This front closes a bench laser chiller, holds keypad and display and comes off for service. With circuit boards behind, it must not feed a fire.

Positions are mm back from the case's front edge / above the bench. The case is 196 wide, in 1.5 mm sheet. Its edge rises from 4 to 276 high, slopes at 40° to 63 back, then rises to 338. M3 screws enter each side at 12/125 and 44/301, and the top at 70 back, mid-width.

The keypad is 143 × 70 × 2.2, corners R10, on a 40° face falling from 60/338; centre 47.5 down. Display and spacers pass behind it, 113 × 34, centred 15 higher; a plug sits 62 left. Four key domes vent 21 below centre, at −49.5, −18.5, 12.5 and 43.5 across. Keys take 3 N.

A wiring loop needs 16 mm before the edge, mid-width. Yearly need: 2,000.

Bow, slope, keypad seat and fixings all come in one moulding, which suits 2,000 a year. ABS V0 is flame-retardant, as the boards behind require. Walls are 3 mm, also behind the keypad's recess, to cool evenly.

The front stands 12 mm out at the sides and bows to 23 mm in the middle. That leaves 20 mm inside for the wiring loop.

The recess is 2.5 mm deep, so the 2.2 mm keypad lies just below its rim. The mould opens front to back, but the recess lies on a 40° slope. Its walls therefore flare 1.3 mm for each mm of depth; below 1/tan 40° = 1.19 the lower wall would lock in the mould.

A 132 × 41 mm window passes the display, its spacers and the plug. Four 5 mm openings vent the domes.

Five lugs reach in under the case's sheet. Their 4 mm holes take threaded inserts, because the screws are undone at service. These holes run across the mould's opening, so side cores must form them, or they are drilled in a jig after moulding.

The model, in CadQuery:

```python
"""Bezel."""

from math import radians, tan
import cadquery as cq

UP = (0, 0, 1)
LEFT = (-1, 0, 0)
BACK = (0, 1, 0)
BOTH = (-1, 1)
T = 1.5
HALF_W, DEPTH, BOTTOM, TOP = 98, 254, 4, 338
TOP_FRONT, KNEE, SLOPE = 63, 276, 40
UPPER_ROW = 301
BEZEL_SIDE, BEZEL_BOW, BEZEL_RIDGE, BEZEL_EDGE = 12, 23, 60, 4.5
WALL, BEZEL_DRAFT, LUG_W, LUG_T = 3, 0.6, 11, 3.2
PAD_W, PAD_H, PAD_R, PAD_DOWN = 143, 70, 10, 47.5
RECESS, RECESS_FLARE = 2.5, 1.3
KEY_PITCH = 31
KEY_X = -3
KEY_Y = -21
KEYS = [(KEY_X + (k - 1.5) * KEY_PITCH, KEY_Y) for k in range(4)]
KEY_VENT = 5


def at(point, z_dir=UP):
    return cq.Location(cq.Plane(point, BACK, z_dir))


def side(y, z, s=1):
    return at((s * HALF_W, y, z), (s, 0, 0))


PANEL = cq.Location((0, BEZEL_RIDGE, TOP), (1, 0, 0), SLOPE) * cq.Location((0, -PAD_DOWN, 0))
FLUSH = [side(y, z, s) for s in BOTH for y, z in ((12, 125), (44, UPPER_ROW))] + [at((0, 70, TOP))]
LUGS = [p * cq.Location((0, 0, -T)) for p in FLUSH]


def rounded(place, w, h, r, grow):
    """A rounded rectangle, grown all round."""
    return cq.Sketch().rect(w + 2 * grow, h + 2 * grow).vertices().fillet(r + grow).moved(place)


def dish(inset):
    """The keypad's recess. Its walls lie flatter than the slope, so that they draw along y."""
    sections = []
    for rise in (0, RECESS + 1):
        grow = 0.5 + inset / 3 + rise * RECESS_FLARE
        place = PANEL * cq.Location((0, 0, rise - RECESS - inset))
        sections.append(rounded(place, PAD_W, PAD_H, PAD_R, grow))
    return cq.Workplane("XY").placeSketch(*sections).loft(ruled=True)


def behind_bezel(reach=60):
    """All that lies behind the bezel's rim."""
    return (
        cq.Workplane("YZ")
        .polyline([(0, -reach), (DEPTH, -reach), (DEPTH, TOP + reach), (TOP_FRONT, TOP + reach),
                   (TOP_FRONT, KNEE + TOP_FRONT * tan(radians(SLOPE))), (0, KNEE)])
        .close()
        .extrude(HALF_W + reach, both=True)
    )


def bezel_form(inset):
    """The bezel's outer face, or the one that lies inset behind it, run on past the rim."""
    draft, slope, back = tan(radians(BEZEL_DRAFT)), radians(SLOPE), TOP_FRONT + 30
    half, nose, top, low = HALF_W - inset - TOP_FRONT / 2 * draft, inset - BEZEL_SIDE, TOP - inset, BOTTOM + inset
    ridge, front = BEZEL_RIDGE + inset * tan(slope / 2), -BEZEL_BOW - 5
    profile = (
        cq.Workplane("YZ")
        .polyline([(front, low - front * draft), (back, low - back * draft),
                   (back, top + (back - ridge) * draft), (ridge, top),
                   (front, top - (ridge - front) * tan(slope))])
        .close()
        .extrude(HALF_W + 5, both=True)
    )
    return (
        cq.Workplane("XY")
        .moveTo(-half - nose * draft, nose)
        .threePointArc((0, inset - BEZEL_BOW), (half + nose * draft, nose))
        .lineTo(half + back * draft, back)
        .lineTo(-half - back * draft, back)
        .close()
        .extrude(TOP + 5)
        .intersect(profile)
        .edges("not >Y")
        .fillet(BEZEL_EDGE - inset)
        .cut(dish(inset))
    )


def bezel_openings():
    """For the display, and for the air under each key's dome"""
    openings = cq.Workplane("XY")
    for (x, y), w, h, r in (((0, 12.5), 132, 41, 3), *[(key, KEY_VENT, KEY_VENT, 2) for key in KEYS]):
        place = PANEL * cq.Location((x, y, -RECESS))
        sections = [rounded(cq.Location((0, shift, 0)) * place, w, h, r, grow)
                    for shift, grow in ((-1, 0), (2 * WALL, 0.2))]
        openings = openings.add(cq.Workplane("XY").placeSketch(*sections).loft(ruled=True))
    return openings.combine()


def bezel_lugs():
    """They reach in under the cover and carry the inserts"""
    length = 45
    grow = 2 * length * tan(radians(0.55))
    lugs = cq.Workplane("XY")
    for lug in LUGS:
        lugs = lugs.add(
            cq.Workplane(cq.Plane(lug * at((6, 0, -LUG_T / 2), LEFT)))
            .rect(LUG_W, LUG_T - 0.5)
            .workplane(offset=length)
            .rect(LUG_W + grow, LUG_T - 0.5 + grow)
            .loft(ruled=True)
        )
    return lugs.combine().intersect(bezel_form(1))


part = bezel_form(0)
for room in (bezel_form(WALL), behind_bezel(), bezel_openings()):
    part = part.cut(room)
part = part.union(bezel_lugs())
for lug in LUGS:
    part = part.cut(cq.Workplane(cq.Plane(lug)).circle(2).extrude(-(LUG_T + 0.1)))

result = part
```
